A quarter-turn water valve needs a handle that shows its position from the front. Distances run outwards along the stem from the ball's centre; angles are seen from the front, with the pipe at 90°.

- Stem: 9 mm round up to 22 mm, then a 7 mm square with corners cut to 8.5 mm, set at 45° to the pipe, ending at 27 mm. A 2 mm cross hole at 24.5 mm, square to the pipe, grips a spring pin 14 mm long.
- Neck: 19 mm across, ending at 18 mm. An O-ring lies in its 11.3 mm bore from 15 to 17 mm and must be kept in.
- Two stop lugs on the neck, at 105 to 165° and opposite, between 13 and 17.6 mm diameter, from 18 to 21.5 mm.

Open is along the pipe; shut is 90° clockwise. The valve's body reaches out to 14.5 mm, and a twin valve stands 80 mm to the side. Fingers may apply 2 N m against the stops. 60,000 a year.

Two wings, 60 mm from tip to tip, lie along the pipe when the valve is open. When both valves are shut, 20 mm remains between the handles. At 2 N m the fingers push with about 40 N on each wing.

The handle is moulded in PVC, with hub and wings hollow from behind to walls of about 2 mm. A side core forms the pin's hole. That hole is 2.4 mm, loose on the pin, since the stem grips it.

A boss with a 7.2 mm square socket takes the torque. Its 11.1 mm nose enters the neck as far as 17 mm and keeps the O-ring in place.

Two 30° dogs run between the 60° lugs, which leaves exactly 90° of travel. At 2 N m each dog bears 131 N on 6.9 mm², or 19 MPa. PVC yields at about 50 MPa, so I expect yield from about 5.3 N m, 2.6 times the load, and the margin is ample.

The part in CadQuery (millimetres):

```python
"""Valve handle. The stem's axis is z, measured from the ball's centre."""

import math

import cadquery as cq

EDGE = 0.5
TAPER = 0.6
GLAND_W = 2
GLAND_DEPTH = 1.15
BALL_PLAY = 0.2
STEM_D = 9
KEY = 7
KEY_PLAY = 0.2
PIN_L = 14
PIN_FREE = 2.4
PIN_AT = 24.5
GLAND_D, GLAND_FROM = STEM_D + 2 * GLAND_DEPTH, 15
GLAND_TO = GLAND_FROM + GLAND_W
QUARTER_TURN = 90  # clockwise, from open to shut
LUG_ARC = 60
NOSE_D, DOG_D, DOG_ARC = 12.6, 19.2, 180 - LUG_ARC - QUARTER_TURN
HUB_D, HUB_FROM, HUB_TO, BOSS_D, BOSS_FROM, SHELL = 22, 18.5, 31, 13.6, 22, 1.8
WING_L, WING_ROOT, WING_TIP, WING_FROM, WING_TO = 60, 8.5, 5.8, 23, 30.5
WING_WALL, HOLLOW_L = 2.1, 42


def turned(*points):
    """A body of revolution about z, from (radius, z) points."""
    return cq.Workplane("XZ").polyline(points).close().revolve()


def make_core(plane, diameter, length):
    """The room that a drafted core pin leaves."""
    return plane.circle(diameter / 2).extrude(length, taper=TAPER)


def sectors(outer, inner, start, arc):
    """Two sectors of a ring, opposite each other."""
    corner = (outer * math.cos(math.radians(arc)), outer * math.sin(math.radians(arc)))
    turns = [cq.Location((0, 0, 0), (0, 0, 1), angle) for angle in (start, start + 180)]
    return (
        cq.Sketch()
        .push(turns)
        .polygon([(0, 0), (outer, 0), corner, (0, 0)])
        .reset()
        .circle(outer / 2, mode="i")
        .circle(inner / 2, mode="s")
    )


def stem_key(play=0.0):
    """The square on the stem's end."""
    return (
        cq.Sketch()
        .circle((STEM_D - EDGE + play) / 2)
        .rect(KEY + play, KEY + play, angle=45, mode="i")
        .clean()
    )


def wings(inset=0.0):
    root, tip, end = WING_ROOT / 2 - inset, WING_TIP / 2 - inset, (WING_L - WING_TIP) / 2
    return (
        cq.Sketch()
        .polygon([(root, 0), (tip, end), (-tip, end), (-root, 0), (-tip, -end), (tip, -end), (root, 0)])
        .push([(0, end), (0, -end)])
        .circle(tip)
        .reset()
        .clean()
    )


def level(z):
    return cq.Workplane("XY", origin=(0, 0, z))


hub = turned(
    (0, HUB_FROM), (HUB_D / 2 - 0.3, HUB_FROM), (HUB_D / 2, WING_FROM), (HUB_D / 2 - 0.5, HUB_TO), (0, HUB_TO)
)
hub = hub.edges(">Z").fillet(1.5)
wing = (
    level(WING_FROM)
    .placeSketch(wings())
    .extrude(WING_TO - WING_FROM, taper=1.5)
    .faces(">Z")
    .edges()
    .fillet(2.4)
)
handle = hub.union(wing)

# hollows, two dogs, the keyed boss whose nose keeps the O-ring in, and the pin's way in from the left
hollows = (
    wings(inset=WING_WALL)
    .circle(HUB_D / 2, mode="s")
    .rect(WING_ROOT, HOLLOW_L, mode="i")
)
handle = handle.cut(
    level(WING_FROM).placeSketch(hollows).extrude(WING_TO - WING_FROM - WING_WALL, taper=1.5)
)
handle = handle.cut(
    level(HUB_FROM).circle(HUB_D / 2 - SHELL).extrude(HUB_TO - HUB_FROM - SHELL, taper=1.5)
)
dogs = sectors(DOG_D, STEM_D, 90 - DOG_ARC / 2, DOG_ARC).circle(NOSE_D / 2).clean()
handle = handle.union(
    level(HUB_FROM).placeSketch(dogs).extrude(HUB_TO - HUB_FROM - SHELL, taper=-TAPER)
)
handle = handle.union(
    level(BOSS_FROM).circle(BOSS_D / 2).extrude(HUB_TO - BOSS_FROM - SHELL, taper=-TAPER)
)
handle = handle.union(
    level(GLAND_TO).circle((GLAND_D - BALL_PLAY) / 2).extrude(HUB_FROM - GLAND_TO)
)
handle = handle.cut(make_core(level(GLAND_TO), STEM_D + BALL_PLAY / 2, BOSS_FROM - GLAND_TO))
handle = handle.cut(
    level(BOSS_FROM).placeSketch(stem_key(KEY_PLAY)).extrude(HUB_TO - BOSS_FROM - SHELL, taper=TAPER)
)
handle = handle.cut(
    cq.Workplane("YZ", origin=(PIN_L / 2 + EDGE, 0, PIN_AT)).circle(PIN_FREE / 2).extrude(-HUB_D)
)

result = handle
```
